- Job: hold at least 5 L of crop spray under a quadcopter, drain it in level flight, and carry two battery packs (20 N) above it. Landings double all weights.
- Datum: centre of the top face, z up.
- 16 mm legs at (±110, ±110), upright beside the tank's top and splayed outward further down.
- M4 fixings on top, at x = ±72 and y = −110, 56 and 110; two below for a pump bracket, at (±18, −24).
- Pump motor: upright, 46 mm across, at (0, −89), its top at z = −95. Its bracket, 62 mm wide, rises behind it to z = −128, with screw heads that reach y = −58.
- Outlet fitting: 21.8 mm spigot, underneath at (0, 16). Filler neck: 43.8 mm spigot, on top at (0, 194), clear of the packs.
- Folded spray tubes stand at (196, 101) and (−101, 196); keep 40 mm away from them.
- Depth: 180 mm at most.
- Farm chemicals, knocks. 200 a year; little money for tools.

HDPE stands the chemicals and knocks. For 200 a year a rotational mould is the cheap way to a closed hollow shape, so the tank is rotomoulded with a 3 mm wall and generous radii.

The body is 176 × 264 mm and 161 mm deep. Bulges between the legs widen it to 246 mm, and a narrow spout carries the filler out to y = 229, past the folded spray tube. Together they hold about 5.6 L.

Sides and ends slope at 46 to 48° to a small sump, where the outlet's 22 mm hole is. A recess 66 mm wide takes the pump's motor, with 2 mm over its top, and the bracket, with 2 mm at each side and 2 mm behind its screw heads. Two grooves, 6.5 mm deep, stiffen the top under the packs.

Pins in the mould form eight blind bosses, later drilled to 5.8 mm for threaded inserts. The melt closes round each pin, so no fixing can leak.

The model, in CadQuery:

```python
"""Tank."""

import math
import cadquery as cq

LEG_R = 155
LEG_XY = LEG_R / math.sqrt(2)
TANK_W, TANK_L, TANK_H, TANK_CREASE = 176, 264, 161, -70
TANK_WALL, TANK_EDGE, TANK_LIP = 3, 9, 4
BULGE_W, BULGE_L, BULGE_TOP, BULGE_CREASE = 246, 92, -16, -65
SUMP_W, SUMP_L = 76, 90
SPOUT_W, SPOUT_TO, SPOUT_DEPTH = 70, 229, (-62, -32)
RIB_X, RIB_W, RIB_DEPTH = 46, 12, 6.5
RECESS_W, RECESS_BACK, RECESS_TOP = 66, -56, -93
FILLER_Y = 194
FILLER_HOLE = 44
OUTLET_Y = 16
OUTLET_HOLE = 22
INSERT_PIN, INSERT_PILOT = (5.5, 10), 5.8  # a pin in the mould forms each boss, which is drilled to size
SUMP_INSERTS = ((-18, -24), (18, -24))
HANGER_X = 72
RAIL_SCREWS_Y = (-LEG_XY, 56)
TOP_INSERTS = [(sx * HANGER_X, y) for y in (*RAIL_SCREWS_Y, LEG_XY) for sx in (-1, 1)]


def tank_block(x, y, top, slopes, inset):
    """A round-edged block of the tank between the limits x and y, under top and over its slopes, set in by a wall's thickness."""
    core = (
        cq.Workplane("XY", origin=(sum(x) / 2, sum(y) / 2, top - TANK_EDGE))
        .rect(x[1] - x[0] - 2 * TANK_EDGE, y[1] - y[0] - 2 * TANK_EDGE)
        .extrude(-(TANK_H + top - 2 * TANK_EDGE))
    )
    for slope in slopes:
        core = core.intersect(cq.Workplane(slope).workplane(offset=TANK_EDGE).rect(1000, 1000).extrude(1000))
    core = core.solids()
    return core.union(core.shell(TANK_EDGE - inset))


def creases(part):
    """The edges at which two faces meet at an angle."""
    found = []
    for edge in part.edges().vals():
        faces = edge.ancestors(part.val(), "Face").Faces()
        pair = [face.normalAt(edge.positionAt(0.5)) for face in faces]
        if math.degrees(pair[0].getAngle(pair[-1])) > 20:
            found.append(edge)
    return found


def tank_form(inset):
    """The tank as a solid: its outside, or with a wall's thickness its inside."""
    sides = {
        s: cq.Plane((s * SUMP_W / 2, 0, -TANK_H), (0, 1, 0), (-s * (TANK_H + BULGE_CREASE), 0, (BULGE_W - SUMP_W) / 2))
        for s in (-1, 1)
    }
    ends = [
        cq.Plane((0, s * SUMP_L / 2, -TANK_H), (1, 0, 0), (0, -s * (TANK_H + TANK_CREASE), (TANK_L - SUMP_L) / 2))
        for s in (-1, 1)
    ]
    spout_floor = cq.Plane(
        (0, TANK_L / 2, SPOUT_DEPTH[0]), (1, 0, 0), (0, SPOUT_DEPTH[0] - SPOUT_DEPTH[1], SPOUT_TO - TANK_L / 2)
    )
    form = tank_block((-TANK_W / 2, TANK_W / 2), (-TANK_L / 2, TANK_L / 2), 0, [*sides.values(), *ends], inset)
    for s in (-1, 1):  # bulges between the legs
        limits = sorted((s * BULGE_W / 4, s * BULGE_W / 2))
        form = form.union(tank_block(limits, (-BULGE_L / 2, BULGE_L / 2), BULGE_TOP, [sides[s]], inset))
    form = form.union(tank_block((-SPOUT_W / 2, SPOUT_W / 2), (TANK_L / 2 - 30, SPOUT_TO), 0, [spout_floor], inset))
    if inset:  # the melt rounds the creases from inside
        form = form.newObject(creases(form)).fillet(inset)

    # two stiffening grooves along the top
    grooves = (
        cq.Workplane("XZ")
        .pushPoints([(-RIB_X, 0), (RIB_X, 0)])
        .slot2D(2 * (RIB_DEPTH + inset), RIB_W + 2 * inset, 90)
        .extrude(TANK_L / 2 + 1, both=True)
    )
    form = form.cut(grooves)
    lips = [e for e in creases(form) if abs(abs(e.Center().x) - RIB_X) < RIB_W / 2 + inset + 1]
    form = form.newObject(lips).fillet(TANK_LIP - inset)

    # room for the pump's motor and bracket
    recess = (
        cq.Workplane("XY", origin=(0, RECESS_BACK + inset - 90, RECESS_TOP + inset - 90))
        .box(RECESS_W + 2 * inset, 90, 90, centered=(True, False, False))
        .edges()
        .fillet(4 + inset)
    )
    form = form.cut(recess)
    lips = [e for e in creases(form) if abs(e.Center().x) < RECESS_W / 2 + inset + 1 and e.Center().y < 0]
    return form.newObject(lips).fillet(TANK_LIP - inset)


INSERT_PLACES = [cq.Location((x, y, 0)) for x, y in TOP_INSERTS] + [
    cq.Location((x, y, -TANK_H), (1, 0, 0), 180) for x, y in SUMP_INSERTS
]


def insert_boss():
    """The melt that builds up round a pin, inside the tank: it leaves the hole blind and the wall tight."""
    return (
        cq.Workplane("XY", origin=(0, 0, -TANK_WALL / 2))
        .circle(INSERT_PIN[0] / 2 + TANK_WALL)
        .extrude(-(INSERT_PIN[1] + TANK_WALL / 2))
        .faces("<Z")
        .edges()
        .fillet(TANK_WALL)
    )


tank = tank_form(0).cut(tank_form(TANK_WALL))

boss = insert_boss().val()
pilot = cq.Workplane("XY").circle(INSERT_PILOT / 2).extrude(-INSERT_PIN[1]).val()
for place in INSERT_PLACES:
    tank = tank.union(cq.Workplane(obj=boss.moved(place)))
    tank = tank.cut(cq.Workplane(obj=pilot.moved(place)))

filler = cq.Workplane("XY", origin=(0, FILLER_Y, 0)).circle(FILLER_HOLE / 2).extrude(2 * TANK_WALL, both=True)
outlet = cq.Workplane("XY", origin=(0, OUTLET_Y, -TANK_H)).circle(OUTLET_HOLE / 2).extrude(2 * TANK_WALL, both=True)

result = tank.cut(filler).cut(outlet)
```
